The nose leg of a 22 kg aircraft turns on this upright shaft. All heights are from the ground.

- Two fixed plain bushes guide it, bore 8 mm. The lower one spans 249 to 259 and has a thrust flange on its underside. The upper one spans 302.5 to 312.5.
- The leg's fitting has a reamed 8 mm bore from 218 to 233. Under it lies the 4 mm leg, with an 8.2 mm hole, and an M8 lock nut goes below that.
- A steering lever with an 8 mm bore sits from 312.6 to 320.6.
- Fitting and lever each have an M4 set screw from behind, at 225.5 and 316.6.

The wheel touches the ground 38 mm behind the shaft. In a hard landing it pushes up with 170 N and back with 60 N. The steering servo can twist the shaft with 4 N m, through ±30°. Outdoor use; 50 a year.

Bending at the lower bush governs: 170 × 38 + 60 × 250 = 21.5 N m. On an 8 mm diameter that is about 430 MPa, too much for aluminium 6061-T6 or mild steel. I take 42CrMo4 bar, bought quenched and tempered, turn it and zinc-plate it.

A 14 mm collar from z 233 to 249 sits between the fitting and the lower bush's flange. It passes the landing load upward into the flange, and gives the M8 nut something to clamp the leg and fitting against.

Above the collar the shaft is 7.96 mm, to run freely in the bushes. Below it is 7.99 mm, a close fit in the fitting, and ends in the M8 thread.

Two flats, 6 mm long and 3.3 mm from the axis, are milled on the rear for the set screws. Each has shoulders at both ends, so a lever can't slide off if its screw loosens a little.

The part in build123d (millimetres):

```python
"""Steering shaft."""

from build123d import *

STANDARD = dict(length=40.4, width=20, up=10, down=26.7, axis=10.1, ears=54.5, ear=2.5, pitch=(49.5, 10), screw=2.9)
ARM_RISE = 6.6  # outer face of a servo's arm above its case
STEER_D = 8
LEG_T = 4
LEG_TOP = 218
FITTING_H = 15
SEAT_Z = (250, 301.5)
STEER_SERVO = (1060, 0, 304)
TILLER_T, FLAT = 8, 3.3  # FLAT: the shaft's flats, from its axis


def turned(profile):
    """A piece turned about z from its (radius, z) corners."""
    with BuildPart() as piece:
        with BuildSketch(Plane.XZ):
            Polygon(*profile, align=None)
        revolve(axis=Axis.Z)
    return piece.part


STEER_Z = STEER_SERVO[2]
TILLER_TOP = STEER_Z + STANDARD["up"] + ARM_RISE
SHAFT_R, STUD_R = STEER_D / 2 - 0.02, STEER_D / 2 - 0.005  # running in the bushes, and a close fit in the leg fitting
SHAFT_Z = (LEG_TOP - LEG_T - 11, LEG_TOP + FITTING_H, SEAT_Z[0] - 1, TILLER_TOP)  # lower end, collar from and to, upper end
STEER_SHAFT = [(0, SHAFT_Z[0]), (3.2, SHAFT_Z[0]), (STUD_R, SHAFT_Z[0] + 0.8), (STUD_R, SHAFT_Z[1]), (7, SHAFT_Z[1]), (7, SHAFT_Z[2]),
               (SHAFT_R, SHAFT_Z[2]), (SHAFT_R, SHAFT_Z[3] - 0.5), (SHAFT_R - 0.5, SHAFT_Z[3]), (0, SHAFT_Z[3])]  # M8 at the lower end
SHAFT_FLATS, FLAT_L = (LEG_TOP + FITTING_H / 2, TILLER_TOP - TILLER_T / 2), 6  # they face aft; each set screw stands between the shoulders of its flat

with BuildPart() as shaft:
    add(turned(STEER_SHAFT))
    with Locations(*[(-FLAT - 1, 0, z) for z in SHAFT_FLATS]):
        Box(2, STEER_D, FLAT_L, mode=Mode.SUBTRACT)

result = shaft.part
```
